- Last gear of a toy's wheel drive; it turns the axle. Two per toy, 200,000 a year.
- Datum: the face of a 4.4 mm collar on the steel axle, against which the gear is pushed.
- Axle seat: 3.1 mm with a knurl standing 3.3 mm across its crests, from 0 to 6.4 mm.
- Driving pinion: 12 teeth, module 0.5, 20 degrees, profile shift +0.3, on a shaft 11.5 mm away. Its teeth cover 3.8 to 7.0 mm from the collar.
- A larger gear on the pinion's shaft starts at 7.0 mm and overlaps this one.
- Required step: 12 to 34.
- Torque: 0.03 N m in use, 0.053 N m when jammed. 163 rpm, both directions.
- Closed, greased case.

The step and the pinion fix 34 teeth of module 0.5. The pinion's shift of +0.3 is balanced by -0.3 here, which keeps the 11.5 mm centres.

When jammed, the teeth carry 0.053 N m / 8.5 mm = 6.2 N. On a 2.4 mm face that is about 15 MPa in bending, which acetal takes. It also runs quietly in grease and moulds to size, so no cutting is needed.

The teeth lie from 4 to 6.4 mm, inside the pinion's length and 0.6 mm clear of the larger gear. A 6.4 mm hub fills the space down to the collar, so the whole knurled seat grips. The bore is 3.06 mm, and the knurl bites into it to carry the torque. A 0.3 mm lead-in starts the press.

A ring 0.9 mm deep is cored out of one face. It leaves a 1.5 mm web, close to the rim's thickness, so that the gear cools evenly and stays round.

The part in build123d (millimetres):

```python
"""Axle gear. Z = 0 is the face of the teeth on the hub's side; the collar's face, the datum, lies at Z = -4, and Z points away from it."""

import math
from build123d import *

DRAFT = 1.0  # degrees, on the hub; the bore is straight
AXLE_SEAT = 3.1
AXLE_GRIP = 0.04
MODULE = 0.5
WHEEL_TEETH = 34
SHIFT = 0.3
BACKLASH = 0.1
GEAR_W = 2.4
AXLE_GEAR_HUB = 4


def tan(degrees):
    return math.tan(math.radians(degrees))


def polar(radius, degrees, about=(0, 0)):
    return about[0] + radius * math.cos(math.radians(degrees)), about[1] + radius * math.sin(math.radians(degrees))


def turned(profile, spot=(0, 0), side=1, at=Plane.XY):
    """A revolve of (radius, z) points about the pull."""
    face = Face(Wire.make_polygon([(r, 0, side * z) for r, z in profile]))
    return at * Solid.revolve(face, 360, Axis.Z).rotate(Axis.Z, 37).translate((*spot, 0))


def post(spot, d, z0, z1, draft=DRAFT / 2, at=Plane.XY):
    """A round boss or bore of diameter d at z0 that narrows toward z1; a negative draft widens it."""
    return turned([(0, z0), (d / 2, z0), (d / 2 - abs(z1 - z0) * tan(draft), z1), (0, z1)], spot, at=at)


def seat(spot, d, mouth, floor, lead=0.35):
    """A straight hole for a steel pin, with a lead-in at its mouth."""
    way = math.copysign(1, floor - mouth)
    return turned([(0, mouth - way * 0.1), (d / 2 + lead + 0.1, mouth - way * 0.1), (d / 2, mouth + way * lead), (d / 2, floor), (0, floor)], spot)


def teeth(count, shift, z):
    """Involute outline, 20 degrees."""
    pitch = MODULE * count / 2
    base, tip, root = pitch * math.cos(math.radians(20)), pitch + MODULE * (1 + shift), pitch - MODULE * (1.25 - shift)

    def flank(r):
        involute = [math.tan(a) - a for a in (math.radians(20), math.acos(min(base / r, 1)))]
        return math.degrees((MODULE * (math.pi / 2 + 2 * shift * tan(20)) - BACKLASH / 2) / (2 * pitch) + involute[0] - involute[1])

    start = max(base, root)
    with BuildSketch(Plane.XY.offset(z)) as outline:
        with BuildLine():
            for k in range(count):
                mid, on = 360 * k / count, 360 * (k + 1) / count
                for way in (-1, 1):
                    ThreePointArc(*(polar(r, mid + way * flank(r)) for r in (start, (start + tip) / 2, tip)))
                    if root < base:
                        Line(*(polar(r, mid + way * flank(root)) for r in (root, base)))
                Line(polar(tip, mid - flank(tip)), polar(tip, mid + flank(tip)))
                Line(polar(root, mid + flank(root)), polar(root, on - flank(root)))
        make_face()
    return outline.sketch


with BuildPart() as gear:
    extrude(teeth(WHEEL_TEETH, -SHIFT, 0), GEAR_W, dir=(0, 0, 1))
    add(post((0, 0), 6.4, 0, -AXLE_GEAR_HUB, DRAFT))
    add(turned([(3, GEAR_W + 1), (3.2, GEAR_W - 0.9), (6.2, GEAR_W - 0.9), (6.4, GEAR_W + 1)]), mode=Mode.SUBTRACT)
    add(seat((0, 0), AXLE_SEAT - AXLE_GRIP, -AXLE_GEAR_HUB, 5, 0.3), mode=Mode.SUBTRACT)

result = gear.part
```
